Lower shell of a firefighting drone's body, 100 a year. It keeps rain and spray off the electronics; arm and leg loads bypass it. Datum: aircraft centre at the shell's underside; x aft, y right, z up, mm.

- Canopy: meets the rim at z 48 on a soft seal; ends at x ±203, arm faces at radius 188 on the diagonals.
- Side panels: glued outside the waist, y ±126.
- Metal deck: bonded to the floor inside.
- Four 40 mm arm tubes: along the diagonals, axes at z 28. Round each, a foam seal 54 wide is glued to the wall inside.
- Bearing on the deck from below: leg lands 50 x 24 at (±111, ±109); screw heads 7.6 at 85 and 128 along each diagonal, 24.5 to either side of it.
- Floor fittings: 14 mm at (142, -67), (142, -47), (48, 108), (0, 0), (±160, 0); 12 mm at (-127, 0).
- Waist fittings: button 9.5 at z 37 (x 50 left, -50 right); antenna stud 6 at x -22, z 11; M3 at x 10, z 8.

The shell keeps water out but carries no structure, so a thin skin will do. At 100 a year I vacuum form it from 2 mm PC-ABS sheet over a plug, which needs no injection mould. The floor touches the plug first and stays near 2 mm. The walls, drawn at 2 mm, come out thinner: with 50 mm of sheet left free between plug and clamping frame, those 50 mm stretch over 48 mm of wall and 50 mm of flange, which leaves 2 x 50 / 98 = 1.0 mm on average and less at the corners. For a skin without load that will do, but the waist's outside then lies some 1 mm further in than drawn, so the side panels need a glue that fills this gap. A thicker sheet won't: the leg lands reach up only 2 mm, and a thicker floor would hold them off the deck.

The walls lean out by 3° so that the part leaves the plug, and the floor's outer edge is rounded to 4 mm. A shallow sunk chin shapes the nose. It is cut first, with its inner corners rounded, and the floor's edge is rounded last: the other way about, the chin would cut the rounding away over some 100 mm and leave a sharp edge, over which the sheet would thin. The plug's edge is thus rounded to 2 mm there too.

The arm tubes' tops lie at z 28 + 20 = 48, level with the rim. A round hole would break through there, so each tube gets a notch 41 wide, open at the top.

Anything that must bear on the deck passes the floor freely: 51 x 25 windows for the leg lands and 11 mm holes for the screw heads. No plastic is then clamped in the load path, where it would creep. The bonded deck shuts these openings, but at each leg window's outer corner it overlaps the floor by only 0.05 mm, too little to keep water out. A bead of elastic polyurethane sealant therefore fills the 3.6 mm between the deck's edge and the wall there. It is laid before the arm tubes' foam seals are glued in, as they stand over it. Notches and floor holes are routed; the waist's holes are drilled in a jig, square to the leaning wall. The payload socket's hole is 12.5 mm, as 12 mm would leave its 12 mm thread no play.

The model, in CadQuery:

```python
"""Hull. The brief's z = 0, the shell's underside, is z = 608 here; x and y are the same."""

import math
import cadquery as cq

ARMS = {"front left": 225, "rear left": 315, "rear right": 45, "front right": 135}
CLEAR = {3: 3.4, 4: 4.5, 5: 5.5, 6: 6.6}  # ISO 273, medium
ROOT_R, NOSE_X, EAR_T = 188, 203, 45
HULL_Y = 126
HULL_Z, HULL_TOP, CANOPY_Z = 608, 656, 657.5
SHELL = 2
SHELL_DRAFT = 3
SHELL_R = 5
CHIN_TOP, CHIN_Y, CHIN_LEAN = 635, 46, 14  # the sunk chin under the nose
NOTCH_W, NOTCH_Z = 41, 615  # for the arm tubes
BUTTON_X, BUTTON_Z = 50, 645
SILL_SCREW_X = 10
SILL_SCREW_Z = 616
ROD_X = 22
ROD_Z = 619
LEAD_HOLES = ((142, -67), (142, -47))
GROMMET_D = 14
OUTLET_AT, OUTLET_D = (-127, 0), 12.5  # payload socket, whose thread is 12
DRAINS = ((-160, 0), (0, 0), (160, 0))  # in the nose, the middle and the tail
BLOCK_SCREWS = [(r, t) for r in (85, 128) for t in (-24.5, 24.5)]
LEG_X = 111
SKID_Y = 322
SKID_Z = 22
SPLAY = 20
SOCKET_LAND = (50, 24, 5)
RANGER_LEAD_HOLE = (48, 108)


def sin(degrees):
    return math.sin(math.radians(degrees))


def cos(degrees):
    return math.cos(math.radians(degrees))


def turned(x, y, degrees):
    return x * cos(degrees) - y * sin(degrees), x * sin(degrees) + y * cos(degrees)


def leg_y(z):
    """How far a leg's axis stands from the middle at that height."""
    return SKID_Y - (z - SKID_Z) * sin(SPLAY) / cos(SPLAY)


BLOCK_HOLES = [turned(r, t, a) for a in ARMS.values() for r, t in BLOCK_SCREWS]
LEG_TOPS = [(sx * LEG_X, sy * leg_y(HULL_Z)) for sx in (-1, 1) for sy in (-1, 1)]


def nearest(shapes, at):
    """The shape that passes closest to a point."""
    point = cq.Vertex.makeVertex(*at)
    return min(shapes, key=lambda shape: shape.distance(point))


def outline(points):
    """A wire through corners (x, y, radius)."""
    face = cq.Face.makeFromWires(cq.Wire.makePolygon([(x, y, 0) for x, y, _ in points], close=True))
    for x, y, radius in points:
        face = face.fillet2D(radius, [nearest(face.Vertices(), (x, y, 0))])
    return face.outerWire()


def shell_plan(waist, wall=0.0, draft=0.0):
    """The plan of canopy or hull: nose, four arm roots and the waist between them, set in by a wall and by the draft."""
    root, ear, nose, waist = (size - wall - draft for size in (ROOT_R, EAR_T, NOSE_X, waist))
    quarter = [(nose, root * math.sqrt(2) - nose, SHELL_R - wall), (*turned(root, ear, 45), SHELL_R - wall),
               (waist - ear * math.sqrt(2), waist, SHELL_R + wall)]
    half = quarter + [(-x, y, r) for x, y, r in reversed(quarter)]
    return outline(half + [(-x, -y, r) for x, y, r in half])


def twin(point):
    return point[0], -point[1], point[2]


def facetted(planes, inset):
    """All that lies behind these planes."""
    part = cq.Workplane("XY", origin=(0, 0, CANOPY_Z)).box(500, 500, 240)
    for plane in planes:
        front = cq.Workplane(plane).workplane(offset=-inset).box(2000, 2000, 1000, centered=(True, True, False))
        part = part.cut(front)
    return part


def hull_body(inset, above=0.0):
    """The hull as a solid: its outside, or its inside, which runs on above the rim."""
    lean = math.tan(math.radians(SHELL_DRAFT))
    plans = [shell_plan(HULL_Y, inset, (HULL_TOP - z) * lean).moved(cq.Location((0, 0, z)))
             for z in (HULL_Z + inset, HULL_TOP + above)]
    body = cq.Workplane(obj=cq.Solid.makeLoft(plans, True))
    chin = (lean * (HULL_TOP - CHIN_TOP) - NOSE_X, CHIN_Y, CHIN_TOP)
    cheeks = [cq.Plane(at, normal=(cos(30), math.copysign(sin(30), at[1]), sin(CHIN_LEAN))) for at in (chin, twin(chin))]
    sunk = facetted([cq.Plane(chin, normal=(cos(CHIN_LEAN), 0, sin(CHIN_LEAN))), *cheeks], -inset)
    bends = [nearest(sunk.edges().vals(), at) for at in (chin, twin(chin))]
    body = body.cut(sunk.newObject(bends).fillet(SHELL_R + inset))
    # the floor's edge comes last, so that it is rounded along the chin too
    return body.faces("<Z").edges().fillet(SHELL + 2 - inset)


def waist(side, x, z):
    """The hull's leaning side wall at that place, facing out."""
    y = HULL_Y - (HULL_TOP - z) * math.tan(math.radians(SHELL_DRAFT))
    return cq.Plane((x, side * y, z), xDir=(-side, 0, 0), normal=(0, side * cos(SHELL_DRAFT), -sin(SHELL_DRAFT)))


HULL_HOLES = {11: BLOCK_HOLES, GROMMET_D: [*LEAD_HOLES, RANGER_LEAD_HOLE, *DRAINS], OUTLET_D: [OUTLET_AT]}
LEG_WINDOW = (SOCKET_LAND[0] + 1, SOCKET_LAND[1] + 1, SOCKET_LAND[2] + 0.5)  # sealant shuts its outer corner
WAIST_HOLES = [hole for side in (-1, 1)
               for hole in ((waist(side, -side * BUTTON_X, BUTTON_Z), 12), (waist(side, -ROD_X, ROD_Z), 6.2),
                            (waist(side, SILL_SCREW_X, SILL_SCREW_Z), CLEAR[3]))]


def make_hull():
    hull = hull_body(0).cut(hull_body(SHELL, 10))
    notches = (cq.Workplane("XY", origin=(0, 0, NOTCH_Z))
               .polarArray(ROOT_R, 45, 360, 4).rect(20, NOTCH_W).extrude(HULL_TOP - NOTCH_Z))
    hull = hull.cut(notches)
    floor = cq.Workplane("XY", origin=(0, 0, HULL_Z))
    for d, points in HULL_HOLES.items():
        hull = hull.cut(floor.pushPoints(points).circle(d / 2).extrude(SHELL))
    length, width, radius = LEG_WINDOW
    for at in LEG_TOPS:
        window = cq.Workplane("XY", origin=(*at, HULL_Z)).rect(length, width).extrude(SHELL).edges("|Z").fillet(radius)
        hull = hull.cut(window)
    for wall, d in WAIST_HOLES:
        hull = hull.cut(cq.Workplane(wall).workplane(offset=1).circle(d / 2).extrude(-5))
    return hull


result = make_hull()
```
